Inside a drone motor, two ball bearings share one bore, and something must keep their outer rings apart.

- The bore is 24 mm. The bearings are type 6901, 12 x 24 x 6 mm, with 14 mm between their facing sides.
- A turning sleeve of 15.5 mm outside diameter separates the inner rings. The two sleeves' lengths must agree within 0.01 mm, so that the bearings aren't loaded against each other.
- Rotor thrust, up to 145 N, passes from the lower outer ring to the upper one through this part.
- It must slide in by hand and touch nothing that turns.
- The space is closed and dry. Speed is up to 4,400 rpm.
- We need 1,200 a year.

This is a plain ring, turned from 6061-T6 tube so that little metal is cut away.

The outside is 23.9 mm, which slides into the 24 mm bore. The inside is 20.5 mm. That leaves 2.5 mm all round the turning sleeve, and keeps the end faces on the outer rings.

Stress doesn't govern the 1.7 mm wall: 145 N over 119 mm2 is 1.2 MPa.

Length does govern. It is 14 mm, but holding every ring to a hundredth would be dear. Instead, each ring is paired with an inner sleeve of the same measured length, within 0.01 mm. The ring is tumbled to take off burrs, since one under an end face would upset that match.

CAD program (CadQuery, mm):

```python
"""Outer sleeve."""

import cadquery as cq

SLIP = 0.1
BEARING_OD = 24
BEARING_SPAN = 14
LIP_D = 20.5


def ring(outer, inner, height):
    return cq.Workplane("XY").circle(outer / 2).circle(inner / 2).extrude(height)


OUTER_SLEEVE = (BEARING_OD - SLIP, LIP_D, BEARING_SPAN)

result = ring(*OUTER_SLEEVE)
```
